- Job: the wall of an oil diffusion pump's boiler, between the body's cone above and the boiler base below. Oil vapour condenses on it and runs down.
- Datum: the cone's lower edge; levels go down from it.
- Cone: 155.75 mm inside, wall 1.52 mm, butt-welded at 0.
- Base: a socket of 159.25 mm bore, from 162 down to its shoulder at 167. The shoulder's bore is 155.75 mm.
- Outlet spout: a tube of 47.6 mm outside and 44.6 mm bore, square to the axis at 69.7. Its end is shaped to sit on the outside of this wall.
- A water coil is brazed round the outside.
- Load: 1 bar from outside, vacuum within.
- Environment: oil vapour at about 230 °C inside, water at 25 to 40 °C in the coil.
- 300 a year.

The neighbours call for a cylinder with one side port, so this is a length of 158.75 mm stainless tube with a 1.5 mm wall, sawn to 167 mm. Stock tube needs no rolling or long seam. 304L keeps its corrosion resistance beside the welds.

Outside pressure is the only real load. A plain tube of this size buckles at 2.6 × 193,000 × (1.5/158.75)^2.5/(167/158.75) = 4.1 MPa, about 41 bar against 1. The wall is thus set by stock and by a sound butt weld to the 1.52 mm cone, not by strength.

The tube enters the base's socket by 5 mm with 0.25 mm of room all round, which centres it for welding.

The port is milled to the spout's 44.6 mm bore, not to its outside. The spout therefore lands on the full wall, and the passage has no step. The port's edge stays 47 mm from the upper weld and 75 mm from the lower end.

The part in build123d (millimetres):

```python
"""Boiler tube."""

from build123d import *

TUBE_WALL = 1.5
BOILER_D = 158.75
BOILER_TOP = -338
FLOOR = -519
RIM_H = 19
SOCKET = 5
SPOUT_Z = -407.7
SPOUT_D = 47.625
DOWN = (Align.CENTER, Align.CENTER, Align.MAX)


def tube(d, length, wall=TUBE_WALL):
    with BuildPart() as part:
        Cylinder(d / 2, length, align=DOWN)
        Hole(d / 2 - wall)
    return part.part


def radial(d, z, angles, y=0, start=0):
    """Drills that run outward from the axis."""
    return [Rot(0, 0, a) * Pos(start, y, z) * Rot(0, 90, 0) * Solid.make_cylinder(d / 2, 200) for a in angles]


d = BOILER_D
length = BOILER_TOP - (FLOOR + RIM_H - SOCKET)
z = SPOUT_Z - BOILER_TOP
angle = 0

with BuildPart() as part:
    add(tube(d, length))
    add(radial(SPOUT_D - 2 * TUBE_WALL, z, [angle]), mode=Mode.SUBTRACT)

result = part.part
```
